On both sides of a palletizing robot's wrist, a pivot pin and its grease nipple sit in an open recess that would soon fill with brick dust. Design the cover, 800 a year. Everything is centred on the pivot axis: the recess is 180 mm across and 29 mm deep, and the flat face round it reaches out to 250 mm. Three M6 threads lie in that face on a 216 mm circle, evenly spaced. The nipple's tip stands 27 mm above the recess's floor. The cover carries no load apart from an occasional knock, and comes off whenever the pivot is greased.

The nipple ends 2 mm below the face, so the cover can be flat. That makes it a laser-cut disc with no forming at all.

It is 246 mm across and laps the recess's edge by 33 mm all round. That keeps out falling dust without a gasket, and leaves the disc 2 mm inside the edge of the face, where it doesn't catch. The three 6.6 mm holes sit in this overlap, with nearly 12 mm of metal outside them.

I use 3 mm of 5052 aluminium: stiff enough over a 180 mm opening to take a knock, and light, since it rides at the end of the arm. The disc is tumbled, because people handle its edge at every greasing, and then painted. Three screws are the fewest that hold it flat, which keeps that job short.

CAD program (CadQuery, mm):

```python
"""Wrist cover."""

import math
import cadquery as cq


def polar(r, degrees, x=0.0, y=0.0):
    return x + r * math.cos(math.radians(degrees)), y + r * math.sin(math.radians(degrees))


def ring(circle, count, start=0.0):
    """Points evenly spaced on a bolt circle."""
    return [polar(circle / 2, start + 360 * k / count) for k in range(count)]


WRIST_R = 125
WRIST_COVER_SCREWS = ring(216, 3, 60)


def make_wrist_cover():
    return (
        cq.Workplane("XY")
        .circle(WRIST_R - 2)
        .pushPoints(WRIST_COVER_SCREWS)
        .circle(6.6 / 2)
        .extrude(3)
    )


result = make_wrist_cover()
```
